At the top of each pole of a 38 kV, 2000 A breaker, one live part joins the interrupter to the main contact arm, holds both and sheds their heat. There are no fans.

Datum: the axis of the supporting insulator where it meets this part; y runs rearward, z up, in mm.

- Insulator: M16 at y = 0, z = 0, seat 80 across.
- Interrupter's stem, from below: flat end 60 across at y = 94, z = -40, with an M16 thread.
- Contact arm, from the rear: flat end 53 across at y = 199, z = 45, with an M16 thread.
- Two struts, 110 apart inside and 40 wide: M12 at y = 174, z = 0.
- The stem pushes up with 3.3 kN when closed.
- Each pole loses about 160 W (480 W for three); air rises past it.
- Width: 150 at most, for the air gap to the next pole.
- 450 a year.

Current, heat and three bolted joints meet here, so the support is an open-topped box with fins. A356 aluminium casts well, and copper would weigh 3.3 times as much. Sand casting suits 450 a year, and a single core forms the pocket.

All three M16 bolts go in from inside that pocket, where raised pads seat their heads. End walls are 13 mm thick, 16 mm at the pads; the floor is 15 mm, and 18 mm under the stem's bolt. Current enters the rear wall round the arm's 53 mm face, through π x 53 x 13 = 2165 mm², at about 0.9 A/mm².

Five upright fins on each side, 18 mm high, follow the rising air. They bring the width to 146 mm, inside the limit. They taper by 4° and the body by 1°, so that the pattern draws from the sand.

Front, rear and foot are cast with 3 mm of stock and milled flat, then silvered for the current. The side walls are 16 mm thick and hold the struts' M12 threads.

The model, in CadQuery:

```python
"""Upper support, drawn in the whole breaker's coordinates: the brief's datum lies at y = 391, z = 1255."""

import cadquery as cq


def about(middle, width):
    return (middle - width / 2, middle + width / 2)


CLEAR = {3: 3.4, 4: 4.5, 5: 5.5, 6: 6.6, 8: 9, 10: 11, 12: 13.5, 16: 17.5}
DRAFT = 1
CAST_STOCK = 3
CAST_FILLET = 2.5
SHIELD_T = 3
UPRIGHT_T = 5
FRAME_Y = SHIELD_T + UPRIGHT_T
RAIL_DEPTH = 30
POLE_PLATE_T = 8
ARM_Z = (690, 1300)
ARM_Y = 590
INSULATOR_Y, INSULATOR_LENGTH, INSULATOR_Z = FRAME_Y + RAIL_DEPTH + POLE_PLATE_T, 345, (885, 1255)  # live metal keeps 320 of air to earth
SUPPORT_Y = INSULATOR_Y + INSULATOR_LENGTH
SUPPORT_HALF = 55
SUPPORT_WALL = 16
UPPER_FOOT = 1215
SUPPORT_PAD = 3
BOLT_PAD = 40
UPPER_TOP = ARM_Z[1] + 40
STRUT_BOLTS = ((565, 878), (565, 1255))
BOTTLE_Y = 485


def block(x, y, z):
    size = [b - a for a, b in (x, y, z)]
    return cq.Workplane("XY", origin=(x[0], y[0], z[0])).box(*size, centered=False)


def bore(plane, origin, d, length):
    return cq.Workplane(plane, origin=origin).circle(d / 2).extrude(length)


def round_rims(body, radius):
    """Rounds the edges of every island or recess that lies inside a face."""
    rims = [edge for face in body.faces().vals() for wire in face.innerWires() for edge in wire.Edges()]
    return body.newObject(rims).fillet(radius)


def upper_casting():
    """The outside as cast, with stock on the faces that are milled."""
    front, rear, foot = SUPPORT_Y - CAST_STOCK, ARM_Y + CAST_STOCK, UPPER_FOOT - CAST_STOCK
    bend = (BOTTLE_Y + 40, UPPER_TOP)
    corners = [(front, foot), (rear, foot), (rear, UPPER_TOP), bend, (front, INSULATOR_Z[1] + 44)]
    profile = (
        cq.Sketch()
        .polygon([*corners, corners[0]])
        .vertices("(<X or >X) and (not <Y)").fillet(6)
        .reset()
        .vertices("<Y").fillet(2)
        .reset()
        .vertices(cq.selectors.NearestToPointSelector((*bend, 0))).fillet(30)
        .reset()
    )
    # one side of the casting's parting at x = 0
    side = cq.Workplane("YZ").placeSketch(profile).extrude(SUPPORT_HALF, taper=DRAFT)

    fin_z = (UPPER_FOOT + 3, INSULATOR_Z[1] + 46)
    fin = cq.Sketch().rect(9, fin_z[1] - fin_z[0]).vertices().fillet(4).reset()
    for y in [SUPPORT_Y + 24 * k for k in range(1, 6)]:
        side = side.union(
            cq.Workplane("YZ", origin=(SUPPORT_HALF, y, sum(fin_z) / 2)).placeSketch(fin).extrude(18, taper=4)
        )
    return round_rims(side, 2).mirror("YZ", union=True)


def upper_core():
    """The pocket and its print, less the pads under the bolts' heads."""
    inside, (front, rear), floor = SUPPORT_HALF - SUPPORT_WALL, (SUPPORT_Y + SUPPORT_WALL, ARM_Y - SUPPORT_WALL), UPPER_FOOT + 18
    core = (
        block((-inside, inside), (front - SUPPORT_PAD, rear + SUPPORT_PAD), (floor - SUPPORT_PAD, UPPER_TOP + 40))
        .edges("|Z").fillet(8)
        .faces("<Z").edges().fillet(3)
    )
    front_pad = block(about(0, BOLT_PAD), (SUPPORT_Y, front), (INSULATOR_Z[1] - 17, INSULATOR_Z[1] + BOLT_PAD / 2))
    rear_pad = block(about(0, BOLT_PAD), (rear, ARM_Y), about(ARM_Z[1], BOLT_PAD))
    core = (
        core.cut(front_pad.edges("|Y").fillet(8))
        .cut(rear_pad.edges("|Y").fillet(8))
        .cut(bore("XY", (0, BOTTLE_Y, UPPER_FOOT), BOLT_PAD, floor - UPPER_FOOT))
    )
    # each pad grows out of the casting's wall with a fillet
    return round_rims(core, CAST_FILLET)


half, wall = SUPPORT_HALF, SUPPORT_WALL
result = (
    upper_casting()
    .cut(upper_core())
    .intersect(block(about(0, 4 * half), (SUPPORT_Y, ARM_Y), (UPPER_FOOT, UPPER_TOP + 1)))
    .cut(bore("XZ", (0, SUPPORT_Y, INSULATOR_Z[1]), CLEAR[16], -wall))
    .cut(bore("XZ", (0, ARM_Y, ARM_Z[1]), CLEAR[16], wall))
    .cut(bore("XY", (0, BOTTLE_Y, UPPER_FOOT), CLEAR[16], UPPER_TOP - UPPER_FOOT))
    .cut(bore("YZ", (-half, *STRUT_BOLTS[1]), 12, 2 * half))
)
```
